Inside a slide's carriage, a steel sealing band 0.1 mm thick has to climb over the slider. Design the support it slides on at 250 mm/s, one at each end, 3,000 a year.

With x from the carriage's middle and z from the base's underside, the band's underside is level at z 73.8 up to x 24. It then falls through two equal arcs of 44.3 mm radius to z 65 at x 62.5. The band is pulled to about 12 N.

The slider offers a flat seat at z 64.5 from x 33 to its end at x 45, with M3 threads at x 39, y ±7.5. Beyond the end, a nut flange reaches up to z 63. Fixed covers stand either side, 40 mm apart, up to z 65. A pressing bar comes down on the band from x 54.5. Dry, dusty air.

Steel slides on it all day without oil, so it is acetal. The curved top would be slow to mill, and 3,000 a year carry a mould.

The top follows the band's underside, broken only by the two screw openings, so the load spreads over its rounded part, up to x 43. Beyond that the curve is hollow: the pulled band tends to lift off there, and the pressing bar holds it down. The ramp runs from x 34 to 52. That supports the steepest part, overhangs the slider by 7 mm and stops before the pressing bar. It is 36 mm wide, 2 mm clear of each cover, and its foot passes 1.5 mm above the nut's flange.

Apart from its thin toe, it is cored out from below to 2 mm walls with 1° draft, which keeps the thick end from sinking. Two 9 mm bosses run into the back wall and carry the screws. The heads are sunk onto a 2 mm floor, so a 3 mm head ends at z 69.5, about 0.6 mm under the band at its closest.

The model, in CadQuery:

```python
"""Strip ramp."""

import math
import cadquery as cq

CLEAR = {2: 2.2, 2.5: 2.9, 3: 3.4, 4: 4.5, 5: 5.5}  # clearance drills
DRAFT = 1
SIDE_TOP = 65
STRIP_RISE = 8.8
STRIP_FLAT = 24
STRIP_FOOT = 62.5
STRIP_ANGLE = 2 * math.degrees(math.atan(STRIP_RISE / (STRIP_FOOT - STRIP_FLAT)))
STRIP_R = (STRIP_FOOT - STRIP_FLAT) / 2 / math.sin(math.radians(STRIP_ANGLE))
WING_L = 66
WING_Z1 = 72
RAMP_Z, RAMP_W, RAMP_END, RAMP_WALL, RAMP_PLAY = 64.5, 36, 52, 2, 1
RAMP_SCREW_X = 39
RAMP_SCREW_Y = 7.5
RAMP_CBORE = 6.2
RAMP_BOSS_D = 9
COVER_L = 132


def under_strip(lift):
    """The space below the strip's wave, lift above its underside, from the middle of the carriage outwards."""
    turn, top, foot = math.radians(STRIP_ANGLE), SIDE_TOP + STRIP_RISE + lift, SIDE_TOP + lift
    knee_x, knee_z = STRIP_FLAT + (STRIP_R + lift) * math.sin(turn), top - (STRIP_R + lift) * (1 - math.cos(turn))
    bottom = SIDE_TOP - STRIP_RISE
    return (
        cq.Workplane("XZ")
        .moveTo(0, bottom)
        .lineTo(0, top)
        .lineTo(STRIP_FLAT, top)
        .tangentArcPoint((knee_x, knee_z), relative=False)
        .tangentArcPoint((STRIP_FOOT, foot), relative=False)
        .lineTo(COVER_L, foot)
        .lineTo(COVER_L, bottom)
        .close()
        .extrude(RAMP_W, both=True)
    )


def ramp_body(wall):
    """The ramp's outside, or with a wall the room inside it."""
    start = WING_L / 2 + RAMP_PLAY
    length = RAMP_END - start - 3 * wall
    return (
        cq.Workplane("XY", origin=(start + wall + length / 2, 0, RAMP_Z))
        .rect(length, RAMP_W - 2 * wall)
        .extrude(WING_Z1 + STRIP_RISE - RAMP_Z, taper=DRAFT)
        .intersect(under_strip(-wall))
    )


def ramp_bosses():
    """Screw bosses that run into the ramp's back wall."""
    back = WING_L / 2
    middle = (back + RAMP_SCREW_X) / 2
    return (
        cq.Workplane("XY", origin=(0, 0, RAMP_Z))
        .pushPoints([(middle, -RAMP_SCREW_Y), (middle, RAMP_SCREW_Y)])
        .slot2D(RAMP_SCREW_X - back + RAMP_BOSS_D, RAMP_BOSS_D)
        .extrude(STRIP_RISE + 1, taper=-DRAFT)
    )


screws = [(RAMP_SCREW_X, side * RAMP_SCREW_Y) for side in (-1, 1)]
outside, room = ramp_body(0), ramp_body(RAMP_WALL).cut(ramp_bosses())
head_room = (
    cq.Workplane("XY", origin=(0, 0, RAMP_Z + RAMP_WALL))
    .pushPoints(screws)
    .circle(RAMP_CBORE / 2)
    .extrude(STRIP_RISE, taper=-DRAFT)
)
holes = (
    cq.Workplane("XY", origin=(0, 0, RAMP_Z))
    .pushPoints(screws)
    .circle(CLEAR[3] / 2)
    .extrude(RAMP_WALL)
)

result = outside.cut(room).cut(head_room).cut(holes)
```
